This is the top of a portable earth tester, carrying all its controls. Datum: case centre, ground at z = 0; mm.

- Tub below: rim tongue 183.2 × 208.2 outside and 1.4 thick at its foot, thinning upward by 3° on each face, z 62.5 to 65. Plugs push its end wall inward with 30 N. Four 3.5 mm screws arrive at (±74, ±85), z 67.
- Control board, 154 × 160 plus a tab 20 wide that reaches y −90, upper face z 69.5. Nine 2.9 mm screws come up through it.
- Display, 124 × 67 visible, at (0, −40); window 134 × 77 × 2.
- Six keys, 13 × 6, 21 apart at y 13, on a rubber mat 1.2 thick.
- Push button, 18 across, at (38, 47). The sleeve holds it in by a flange 21 across, whose top rests at z 73.7; it stands on a rubber dome on a tab of the keys' mat.
- Knob, 46 across and 10 high, at (−30, 53), on a 7.5 stem; 210° of travel. Below it turns a star, peak radius 10, on a disc with its top at z 74. Two sprung 4 mm balls index the star.
- Lamp at (10, 42), under a glued film 14 × 14 × 0.5. Buzzer at (10, 66); a porous membrane, 14 across, is glued under the deck there and keeps water out of the sound holes.
- Dripping water, 1 m falls, possible mains faults inside.
- 5,000 a year.

The controls need guarding from falls and water, so the deck is sunk to z 81 inside a rim at z 92. The rim stands 1 mm above the knob. Four gutters through the side rims drain the deck, and collars round the keys, stem and button hold water back.

It is an injection moulding in flame-retardant ABS, about 2.5 mm thick. Everything runs along the pull, so the mould needs no slide.

The lip covers the tub's tongue from outside. Two ribs on each wall hang 0.2 mm behind the tongue, so that a pushed plug cannot drive the wall far inward. Their lower ends are bevelled to lead the tongue in.

Under the deck, nine bosses hold the board and a rib presses 0.2 mm into the keypad's mat. Two channels, 4.2 mm wide and 3.8 mm deep, guide the balls; the turning disc closes them from below. Two stops on the deck end the knob's travel.

The part in CadQuery (millimetres):

```python
"""Upper shell."""

from math import atan2, cos, radians, sin, tan
import cadquery as cq

WALL = 2.5
DRAFT, RIB_DRAFT = 1, 0.5
CASE_W, CASE_L, CASE_R = 190, 215, 14  # over the lip
SEAM = 62.5
LIP = 65.3
TOP = 92
HOOD_TAPER, HOOD_EDGE = 4, 9.5
LIP_TAPER, LIP_EDGE, OVERHANG = 2, 2, 2.3
BEAD_H, BEAD_SLOPE = 1.5, 25  # the lip stands out from the hood as a bead
BEAD = BEAD_H * tan(radians(BEAD_SLOPE))
TUB_W, TUB_L, TUB_R = CASE_W - 2 * OVERHANG, CASE_L - 2 * OVERHANG, 12.5
TUB_TAPER = 3
TONGUE_H, TONGUE_STEP, TONGUE_PLAY = 2.5, 1.1, 0.2
KEEPER, KEEPER_SPAN, KEEPER_LEAD = (8, 1.2), 60, 1  # two ribs behind the tongue on each wall
RIBS, RIB_PITCH, RIB_R, RIB_PROUD = 7, 19.2, 2.2, 1.5
CASE_SCREWS = [(x, y) for x in (-74, 74) for y in (-85, 85)]
TOWER_TOP = 67
CASE_PILOT = 2.8
CASE_BOSS = 7.2
PILOT = 2.3
BOSS = 6
LABEL_T = 0.5
LABEL_PLAY = 0.3
LABEL_R = 3.5
DECK_W, DECK_L, DECK_R, DECK_TAPER = 162, 187, 7, 15
DECK = TOP - 11  # the rim guards the knob
SCUPPER_W, SCUPPER_Y, SCUPPER_DROP = 16, 62, 0.4
UNDER = DECK - WALL
BOARD = UNDER - 9  # the main board's upper face
BOARD_SCREWS = [*[(s * x, y) for x, y in ((72, -74), (58, 29), (72, 74)) for s in (-1, 1)], (0, -85), (18, 29), (38, 67)]
LCD_Y = -40
VIEW = (124, 67)
WINDOW, WINDOW_R, WINDOW_SEAT = (134, 77, 2), 3, 1
KEYS, KEY_PITCH, KEY_Y, KEY = 6, 21, 13, (13, 6, 1.2)
KEY_X = [(i - (KEYS - 1) / 2) * KEY_PITCH for i in range(KEYS)]
KEY_TRAVEL = 1
MAT = (128, 18, 1.2)
BEZEL = (1.2, 1)
BUTTON_AT = (38, 47)
BUTTON_D = 18
BUTTON_FLANGE = 21
FLANGE_T = 1.2
DOME_AT = (BUTTON_AT[0], BUTTON_AT[1] - KEY_Y)
MAT_TAB = 30
BUTTON_Z = BOARD + MAT[2] + KEY_TRAVEL + 0.8  # a hard push squashes the dome until the flange lands on the mat
GUARD_H, BUTTON_PLAY = 4, 0.3
LAMP_AT = (10, 42)
LAMP_D = 5
BUZZER_AT = (10, 66)
FILM = (14, 14)
SELECTOR_AT, POSITIONS, STEP, OFF = (-30, 53), 8, 30, 15
SWING = (POSITIONS - 1) * STEP
KNOB_D = 46
STEM_D = 7.5
STEM_COLLAR = (10.8, 2.2)
STOP_R, STOP = 17.5, (5, 2.5, 2.2)  # under the knob
BALL_D = 4
STAR_PEAK = 10
STAR_VALLEY = 8.2
STAR_FLANK = atan2(STAR_PEAK * sin(radians(STEP / 2)), STAR_PEAK * cos(radians(STEP / 2)) - STAR_VALLEY)
BALL_X = STAR_VALLEY + BALL_D / 2 / sin(STAR_FLANK)
DETENT_SPRING = dict(wire=0.5, outer=3.8, active_coils=5, free_length=8.2, fitted_length=7)
CHANNEL_W, CHANNEL_H, CHANNEL_WALL, CHANNEL_END = BALL_D + 0.2, 3.8, 1.4, BALL_X + BALL_D / 2 + DETENT_SPRING["fitted_length"]


def level(z):
    return cq.Workplane("XY", origin=(0, 0, z))


def rounded(w, l, r):
    return cq.Sketch().rect(w, l).vertices().fillet(r)


def cone(d, tip, height, angle=RIB_DRAFT):
    """A round boss or cored hole with draft, d across at its narrow end, the tip; a negative height goes down from there."""
    h = abs(height)
    return cq.Solid.makeCone(d / 2, d / 2 + h * tan(radians(angle)), h, cq.Vector(*tip), cq.Vector(0, 0, height / h))


def pilot_hole(d, x, y, seat, depth):
    """A cored hole for a thread-forming screw that enters from below; it has its size at the middle of the grip."""
    return cone(d - 2 * (depth - 1.5 * d) * tan(radians(RIB_DRAFT)), (x, y, seat + depth), -depth)


def scuppers(grow):
    """Four gutters through the side rims, which let rain off the deck."""
    half, height = SCUPPER_W / 2 + grow, TOP - DECK + 1 + grow
    low, flare = DECK - SCUPPER_DROP - grow, height * tan(radians(DECK_TAPER))
    return (
        cq.Workplane("YZ", origin=(DECK_W / 2 - 5 - grow, 0, 0))
        .polyline([
            (SCUPPER_Y - half + flare, low),
            (SCUPPER_Y + half - flare, low),
            (SCUPPER_Y + half, low + height),
            (SCUPPER_Y - half, low + height),
        ])
        .close()
        .extrude(CASE_W - DECK_W)
        .edges("|X and <Z")
        .fillet(1 + grow)
        .mirror("XZ", union=True)
        .mirror("YZ", union=True)
    )


def deck_pan(grow):
    return (
        level(TOP)
        .placeSketch(rounded(DECK_W + 2 * grow, DECK_L + 2 * grow, DECK_R + grow))
        .extrude(DECK - grow - TOP, taper=DECK_TAPER)
        .faces("<Z")
        .edges()
        .fillet(1 + grow / 2)
    )


def grip_rib():
    """A half-round rib that climbs the end wall and fades into the top edge."""
    sunk, lean = RIB_R - RIB_PROUD + BEAD / 2, radians(HOOD_TAPER)
    foot, bend_r = (sunk - CASE_L / 2, LIP - LIP_EDGE), HOOD_EDGE - 1.5
    climb = TOP - RIB_R - 0.2 - bend_r * (1 - sin(lean)) - foot[1]
    bend = (foot[0] + climb * tan(lean), foot[1] + climb)
    end = (bend[0] + bend_r * cos(lean), bend[1] + bend_r * (1 - sin(lean)))
    path = cq.Workplane("YZ").moveTo(*foot).lineTo(*bend).tangentArcPoint(end, relative=False)
    return (
        cq.Workplane(cq.Plane(origin=(0, *foot), xDir=(1, 0, 0), normal=(0, sin(lean), cos(lean))))
        .circle(RIB_R)
        .sweep(path)
        .faces("<Z")
        .edges()
        .fillet(LIP_EDGE)
    )


def keeper():
    """A rib on the wall at x = 0 that hangs behind the tongue, so that a plug or a hand can't push the tub's wall in."""
    face, depth = -WALL - TONGUE_PLAY, TONGUE_H + 0.5
    height = TOP - SEAM
    draft = height * tan(radians(RIB_DRAFT))
    notch = (
        cq.Workplane("XZ")
        .polyline([(1, 0), (1, depth), (face + depth * tan(radians(TUB_TAPER)), depth), (face, KEEPER_LEAD), (face - KEEPER_LEAD, 0)])
        .close()
        .extrude(KEEPER[1], both=True)
    )
    return (
        cq.Workplane("XY", origin=(-KEEPER[0] / 2, 0, 0))
        .rect(*KEEPER)
        .workplane(offset=height)
        .rect(KEEPER[0] + 2 * draft, KEEPER[1] + 2 * draft)
        .loft(ruled=True)
        .cut(notch)
    )


def mat_outline(inset, z):
    """The keypad's mat: a strip for the keys, and a tab that reaches under the test button."""
    w, h, r = MAT[0] / 2 - inset, MAT[1] / 2 - inset, 3 - inset
    (x, y), tab = DOME_AT, MAT_TAB / 2 - inset
    return (
        cq.Workplane("XY", origin=(0, KEY_Y, z))
        .moveTo(r - w, -h)
        .lineTo(w - r, -h)
        .tangentArcPoint((w, r - h), relative=False)
        .lineTo(w, h - r)
        .tangentArcPoint((w - r, h), relative=False)
        .lineTo(x + tab, h)
        .lineTo(x + tab, y)
        .threePointArc((x, y + tab), (x - tab, y))
        .lineTo(x - tab, h)
        .lineTo(r - w, h)
        .tangentArcPoint((-w, h - r), relative=False)
        .lineTo(-w, r - h)
        .tangentArcPoint((r - w, -h), relative=False)
        .close()
        .val()
    )


rib, inset = grip_rib(), TONGUE_STEP - TONGUE_PLAY
room = (
    level(SEAM)
    .placeSketch(rounded(TUB_W - 2 * inset, TUB_L - 2 * inset, TUB_R - inset))
    .extrude(TOP - WALL - SEAM, taper=TUB_TAPER)
    .faces(">Z")
    .edges()
    .fillet(HOOD_EDGE - WALL)
    .cut(deck_pan(WALL))
    .cut(scuppers(WALL))
)
for angle, across in ((0, TUB_W), (90, TUB_L), (180, TUB_W), (270, TUB_L)):
    for side in (-1, 1):
        room = room.cut(keeper().translate((across / 2, side * KEEPER_SPAN / 2, SEAM)).rotate((0, 0, 0), (0, 0, 1), angle))

outline = rounded(CASE_W, CASE_L, CASE_R)
hood = (
    level(LIP + BEAD_H)
    .placeSketch(rounded(CASE_W - 2 * BEAD, CASE_L - 2 * BEAD, CASE_R - BEAD))
    .extrude(TOP - LIP - BEAD_H, taper=HOOD_TAPER)
)
shell = (
    level(LIP)
    .placeSketch(outline)
    .extrude(BEAD_H, taper=BEAD_SLOPE)
    .union(hood)
    .union(level(LIP).placeSketch(outline).extrude(SEAM - LIP, taper=LIP_TAPER))
    .faces(">Z")
    .edges()
    .fillet(HOOD_EDGE)
    .faces("<Z")
    .edges()
    .fillet(LIP_EDGE)
    .cut(deck_pan(0))
)
rim = shell.faces(">Z").val().innerWires()[0]
shell = shell.newObject(rim.Edges()).fillet(2).cut(scuppers(0))
ribs = cq.Workplane("XY").rarray(RIB_PITCH, 1, RIBS, 1).eachpoint(lambda loc: rib.val().moved(loc))
shell = shell.union(ribs).union(ribs.rotate((0, 0, 0), (0, 0, 1), 180)).cut(room)

# Bosses for the case and the board
for places, seat, boss, pilot in ((CASE_SCREWS, TOWER_TOP, CASE_BOSS, CASE_PILOT), (BOARD_SCREWS, BOARD, BOSS, PILOT)):
    for x, y in places:
        shell = shell.union(cone(boss, (x, y, seat), UNDER - seat)).cut(pilot_hole(pilot, x, y, seat, UNDER - seat + 0.5))

# A rib that seals on the keypad's rim
seal_z = BOARD + MAT[2] - 0.2
draft = (UNDER - seal_z) * tan(radians(RIB_DRAFT))
seal = cq.Solid.makeLoft([mat_outline(0.5, UNDER), mat_outline(0.5 + draft, seal_z)], True)
seal_room = cq.Solid.makeLoft([mat_outline(2, UNDER), mat_outline(2 - draft, seal_z)], True)
shell = shell.union(cq.Workplane(obj=seal).cut(seal_room))

# The button's sleeve, below and above the deck
shell = (
    shell.union(cone(BUTTON_FLANGE + 0.4, (*BUTTON_AT, BUTTON_Z + FLANGE_T), UNDER - BUTTON_Z - FLANGE_T))
    .union(cone(BUTTON_FLANGE + 0.4, (*BUTTON_AT, DECK + GUARD_H), -GUARD_H, DRAFT))
    .cut(cone(BUTTON_D + BUTTON_PLAY, (*BUTTON_AT, DECK + GUARD_H), BUTTON_Z - DECK - GUARD_H))
)

# Two channels for the detent's balls and springs; they lie open upward while the top is assembled on its face
draft = CHANNEL_H * tan(radians(RIB_DRAFT))
channels = (
    cq.Workplane("XY")
    .rect(2 * (CHANNEL_END + CHANNEL_WALL), CHANNEL_W + 2 * CHANNEL_WALL)
    .extrude(-CHANNEL_H, taper=RIB_DRAFT)
    .cut(level(-CHANNEL_H).rect(2 * (CHANNEL_END + draft), CHANNEL_W + 2 * draft).extrude(CHANNEL_H, taper=RIB_DRAFT))
    .cut(cone(2 * (STAR_PEAK + 0.5), (0, 0, 0), -CHANNEL_H))
)
shell = shell.union(channels.rotate((0, 0, 0), (0, 0, 1), OFF).translate((*SELECTOR_AT, UNDER)))

# Collars keep the deck's water from the keys and the knob's stem
key_places = [(x, KEY_Y) for x in KEY_X]
collars = (
    level(DECK)
    .pushPoints(key_places)
    .placeSketch(rounded(*[side + 0.8 + 2 * BEZEL[0] for side in KEY[:2]], KEY[2] + 0.4 + BEZEL[0]))
    .extrude(BEZEL[1], taper=DRAFT)
)
shell = shell.union(collars).union(cone(STEM_COLLAR[0], (*SELECTOR_AT, DECK + STEM_COLLAR[1]), -STEM_COLLAR[1], DRAFT))

# Openings in the deck, and recesses for the window and the film
through = WALL + STEM_COLLAR[1]
openings = (
    level(UNDER)
    .pushPoints([(0, LCD_Y)])
    .placeSketch(rounded(*VIEW, 1))
    .extrude(through)
    .pushPoints(key_places)
    .placeSketch(rounded(KEY[0] + 0.8, KEY[1] + 0.8, KEY[2] + 0.4))
    .extrude(through)
    .pushPoints([SELECTOR_AT])
    .circle(STEM_D / 2 + 0.15)
    .extrude(through)
    .pushPoints([LAMP_AT])
    .circle(LAMP_D / 2 + 0.3)
    .extrude(through)
)
sound_holes = level(UNDER).center(*BUZZER_AT).polarArray(3.2, 0, 360, 5).circle(0.8).extrude(through)
window = (
    level(DECK)
    .pushPoints([(0, LCD_Y)])
    .placeSketch(rounded(WINDOW[0] + 1, WINDOW[1] + 0.6, WINDOW_R + 0.3))
    .extrude(-WINDOW_SEAT)
)
film = (
    level(DECK)
    .pushPoints([LAMP_AT])
    .placeSketch(rounded(*[side + LABEL_PLAY for side in FILM], LABEL_R + LABEL_PLAY / 2))
    .extrude(-LABEL_T)
)
shell = shell.cut(openings).cut(sound_holes).cut(window).cut(film)

# The selector's two stops and its ticks
for angle, side in ((OFF, 1), (OFF - SWING, -1)):
    stop = (
        cq.Workplane("XY")
        .rect(*STOP[:2])
        .extrude(STOP[2], taper=RIB_DRAFT)
        .translate((STOP_R, side * STOP[1], 0))
        .rotate((0, 0, 0), (0, 0, 1), angle + 90)
        .translate((*SELECTOR_AT, DECK))
    )
    shell = shell.union(stop)
ticks = (
    level(DECK)
    .center(*SELECTOR_AT)
    .polarArray(KNOB_D / 2 + 3.5, OFF - SWING, SWING, POSITIONS)
    .rect(4, 1)
    .extrude(-0.4)
)
shell = shell.cut(ticks)

result = shell
```
